A router stands on four legs, each a steel angle with faces 75 mm wide, 3 mm thick and 6 mm in outer bend radius. This part closes the upper end of a leg and carries one corner of the machine.

Measured from the leg's two outer faces:
1. A round mount with a 22 mm foot stands on top at (28, 28). An M8 screw comes up through the part into the machine, with its 13 mm head and key below.
2. The corner load is up to 800 N downward.
3. An earth terminal with an M4 screw and a 9.5 mm eye must fit underneath, clear of the leg's walls and of the M8 head. It needs bare metal in its thread.
4. Hands and cables pass the free inner corner.
5. It is used in a dry workshop and must not rust.
6. We need 800 a year.

The part is a small shelf held along two edges, so a flat plate welded to the leg is enough. It is laser cut from 6 mm S235, which welds to the leg and is powder coated with it; the thread is masked.

If one leg wall took the whole load, 800 N at 25 mm would give 20 N m. On a section 75 wide and 6 thick that is 20,000 / 450 ≈ 44 MPa, well under the 235 MPa yield.

The outline follows the leg: 75 × 75, with a 6 mm radius over its bend. The free corner is rounded to 20 mm for hands and cables. A 9 mm hole at (28, 28) passes the M8 screw and leaves 18.5 mm between its head and the walls for the key. The M4 thread goes right through at (55, 52), 36 mm from the M8 hole, so the terminal lies flat beside the head.

CAD program (build123d, mm):

```python
"""Leg top."""

import math
from typing import NamedTuple
from build123d import *

RELIEF_THREAD = 26.44
STEEL_T, STEEL_R = 3, 3
LEG_FACE = 75
LEG_TOP_T = 6
LEG_EARTH_AT = (55, 52)
MOUNT_IN = 28
PITCH = {3: 0.5, 4: 0.7, 5: 0.8, 6: 1, 8: 1.25, 10: 1.5, RELIEF_THREAD: 1.814}
CLEAR = {3: 3.4, 4: 4.5, 5: 5.5, 6: 6.6, 8: 9}
REAMED_OFF = 0.2
Z = Vector(0, 0, 1)
BOTH = (-1, 1)


class Holes(NamedTuple):
    """Like holes: their mouths, their direction and their section."""
    points: list
    along: Vector
    d: float
    depth: float
    thread: bool = False
    blind: bool = False
    sink: float = 0
    bore: tuple = (0, 0)
    reamed: bool = False

    @property
    def core(self):
        if self.reamed:
            return round(self.d - REAMED_OFF, 1)
        if not self.thread:
            return self.d
        drill_step = 0.5 if self.d > 13 else 0.1
        return round(round((self.d - PITCH[self.d] + 0.01) / drill_step) * drill_step, 1)

    @property
    def drilled(self):
        return self.depth + self.blind * (2 * PITCH[self.d] if self.thread else self.reamed * 0.5)


def tapped(points, along, m, depth, blind=False):
    return Holes(points, along, m, depth, thread=True, blind=blind)


def clear(points, along, m, depth):
    return Holes(points, along, CLEAR[m], depth)


def drill(*patterns):
    """Cuts these holes into the part that is being built."""
    for h in patterns:
        r, core = h.d / 2, h.core / 2
        if h.sink:
            wall = [(h.sink / 2, 3), (h.sink / 2, 0), (r, r - h.sink / 2)]
        elif h.bore[0]:
            wall = [(h.bore[0] / 2, 3), (h.bore[0] / 2, -h.bore[1]), (r, -h.bore[1])]
        else:
            wall = [(r, 1.5)]
        wall += [(r, -h.depth)]
        if h.drilled > h.depth:
            wall += [(core, -h.depth), (core, -h.drilled)]
        wall += [(0, -h.drilled - h.blind * core / math.tan(math.radians(59))), (0, wall[0][1])]
        tool = Solid.revolve(Plane.XZ * outline(wall), 360, Axis.Z)
        with Locations(*[Plane(p, z_dir=-h.along) for p in h.points]):
            add(tool, mode=Mode.SUBTRACT)


class Via(NamedTuple):
    """A point that an arc of an outline passes through, between the corners before and after it."""
    x: float
    y: float


def contour(corners):
    """A closed wire through corners (x, y) or (x, y, radius)."""
    stops, count = [], len(corners)
    for k, corner in enumerate(corners):
        p = Vector(*corner[:2])
        if len(corner) == 2:
            stops.append((p, isinstance(corner, Via)))
            continue
        a, b = ((Vector(*corners[(k + step) % count][:2]) - p).normalized() for step in BOTH)
        half = math.radians(a.get_angle(b)) / 2
        leg, rise = corner[2] / math.tan(half), corner[2] / math.sin(half) - corner[2]
        stops += [(p + a * leg, False), (p + (a + b).normalized() * rise, True), (p + b * leg, False)]
    edges = []
    for k, (p, via) in enumerate(stops):
        (q, arc), (end, _) = stops[(k + 1) % len(stops)], stops[(k + 2) % len(stops)]
        if not via and arc:
            edges.append(Edge.make_three_point_arc(p, q, end))
        elif not via and (q - p).length > 1e-6:
            edges.append(Edge.make_line(p, q))
    return Wire(edges)


def outline(corners, *voids):
    """A face within these corners, less the voids."""
    face = Face(contour(corners), [v if isinstance(v, Wire) else contour(v) for v in voids])
    return face if face.normal_at().Z > 0 else -face


LEG_EARTH_HOLE = tapped([(*LEG_EARTH_AT, 0)], Z, 4, LEG_TOP_T)

with BuildPart() as top:
    extrude(outline([(0, 0, STEEL_R + STEEL_T), (LEG_FACE, 0, 2), (LEG_FACE, LEG_FACE, 20), (0, LEG_FACE, 2)]), LEG_TOP_T)
    drill(clear([(MOUNT_IN, MOUNT_IN, 0)], Z, 8, LEG_TOP_T), LEG_EARTH_HOLE)

result = top.part
```
